The video antenna of a quadcopter screws onto an SMA bulkhead socket at the tail, and something has to hold that socket clear of the deck. Two round standoffs are available, 5 mm across and 22 mm apart, between plates 35 mm apart; another fitting's collar takes up the lowest 8 mm of the left one. The upper plate reaches 8.5 mm aft of the standoffs. The socket has a 6.35 mm thread up to 13 mm long and an 8 mm hexagon, and its lead must run forward between the plates. It mustn't turn when the antenna is screwed on. Expect knocks and damp grass; 300 are needed a year, and there will be no mould.

Holding both standoffs stops the mount from turning, so it has two sleeves joined by a web 6 mm thick and 15 mm high. A leaning tube with an inside pocket suits powder printing, and I make it in PA12. The left sleeve starts 8 mm higher, on the collar; the right one goes down to the plate. Both are slit and reamed to 4.9 mm to grip.

The tube leans back 45°, which takes it past the upper plate's edge. Its end wall is 3 mm thick with a 6.7 mm hole for the thread. Behind that is a pocket 8.3 mm across the flats, which keeps the hexagon from turning. The pocket is open on top and 16 mm long, so a 13 mm thread and its hexagon can be laid in and then pushed through the wall. The lead drops into a scoop and runs down a 4.5 mm bore to the space between the plates.

The model, in CadQuery:

```python
"""Antenna mount. The origin is the middle of the web's underside, 8 mm above the lower plate; +x points aft, and left is -y.

The left sleeve stands on the other fitting's collar, the right one on the lower plate.
"""

import math

import cadquery as cq

BAY_H = 35
TAIL_POST_Y = 11
POST_D = 5  # a catalogue round aluminium standoff of drawn bar, h9, with M3 at both ends
SLEEVE_D = 8
GRIP, LEAD_IN_D, END_PLAY = 0.1, 6, 0.5  # the grip springs a slit sleeve open on its diameter; the play is under the deck
GRIP_BORE = POST_D - GRIP
SLIT_W = 0.8
COLLAR_H = 8
WEB_T, WEB_H = 6, 15
TUBE_Z, TUBE_LEAN, TUBE_L, TUBE_ROOT_D, TUBE_TIP_D, TUBE_TIP_R, TUBE_RUN_IN = 5.5, 45, 47, 15, 12.4, 1, 12
SMA_HOLE_D, SMA_WALL, SMA_AF = 6.7, 3, 8.3
SMA_POCKET_L = 16
POCKET_LAND, SCOOP_LAND, SCOOP_W, SCOOP_L = 4.3, 5.6, 5.5, 8
LEAD_BORE_D, LEAD_BORE_RISE = 4.5, 1.5

height = BAY_H - COLLAR_H - END_PLAY
# z runs up the tube, and y out of its open side
lean = math.radians(TUBE_LEAN)
tube = cq.Plane(origin=(0, 0, TUBE_Z), xDir=(0, 1, 0), normal=(math.sin(lean), 0, math.cos(lean)))
pocket_top = TUBE_L - SMA_WALL

cone = cq.Solid.makeCone(
    TUBE_ROOT_D / 2,
    TUBE_TIP_D / 2,
    TUBE_RUN_IN + TUBE_L,
    pnt=tube.toWorldCoords((0, 0, -TUBE_RUN_IN)),
    dir=tube.zDir,
)
kept = cq.Workplane("XY", origin=(-WEB_T / 2, 0, 0)).box(
    2 * TUBE_L, 2 * TUBE_L, 2 * TUBE_L, centered=(False, True, False)
)
web = cq.Workplane("XY").box(WEB_T, 2 * TAIL_POST_Y, WEB_H, centered=(True, True, False))
mount = cq.Workplane(obj=cone).edges(">Z").fillet(TUBE_TIP_R).intersect(kept).union(web)

for y, foot in ((-TAIL_POST_Y, 0), (TAIL_POST_Y, -COLLAR_H)):
    base = cq.Workplane("XY", origin=(0, y, foot))
    sleeve = base.circle(SLEEVE_D / 2).extrude(height - foot)
    underside = cq.Workplane(cq.Plane(origin=(0, y, foot), xDir=(1, 0, 0), normal=(0, 0, -1)))
    slit = cq.Workplane("XY", origin=(0, y, foot)).box(
        SLEEVE_D, SLIT_W, height - foot, centered=(False, True, False)
    )
    mount = (
        mount.union(sleeve)
        .copyWorkplane(underside)
        .pushPoints([(0, 0)])
        .cskHole(GRIP_BORE, LEAD_IN_D, 90)
        .cut(slit)
    )

hex_r = SMA_AF / math.sqrt(3)
pocket = (
    cq.Workplane(tube)
    .workplane(offset=pocket_top)
    .polyline([
        (0, -hex_r),
        (SMA_AF / 2, -hex_r / 2),
        (SMA_AF / 2, POCKET_LAND),
        (TUBE_ROOT_D / 2, POCKET_LAND),
        (TUBE_ROOT_D / 2, POCKET_LAND + TUBE_ROOT_D),
        (-TUBE_ROOT_D / 2, POCKET_LAND + TUBE_ROOT_D),
        (-TUBE_ROOT_D / 2, POCKET_LAND),
        (-SMA_AF / 2, POCKET_LAND),
        (-SMA_AF / 2, -hex_r / 2),
    ])
    .close()
    .extrude(-SMA_POCKET_L)
)
sma_hole = cq.Workplane(tube).workplane(offset=pocket_top).circle(SMA_HOLE_D / 2).extrude(SMA_WALL)
mount = mount.cut(pocket).cut(sma_hole)

# The socket's lead drops into an open scoop, and runs down a bore into the bay
scoop = (
    cq.Workplane(tube)
    .workplane(offset=pocket_top - SMA_POCKET_L)
    .center(0, TUBE_ROOT_D / 2)
    .slot2D(TUBE_ROOT_D + SCOOP_W, SCOOP_W, 90)
    .extrude(-SCOOP_L)
)
scoop_opening = (
    cq.Workplane(tube)
    .workplane(offset=pocket_top - SMA_POCKET_L)
    .center(0, SCOOP_LAND + TUBE_ROOT_D / 2)
    .rect(TUBE_ROOT_D, TUBE_ROOT_D)
    .extrude(-SCOOP_L)
)
lead_bore = (
    cq.Workplane(tube)
    .workplane(offset=pocket_top)
    .center(0, LEAD_BORE_RISE)
    .circle(LEAD_BORE_D / 2)
    .extrude(-(pocket_top + TUBE_RUN_IN))
)
mount = mount.cut(scoop).cut(scoop_opening).cut(lead_bore)

result = mount
```
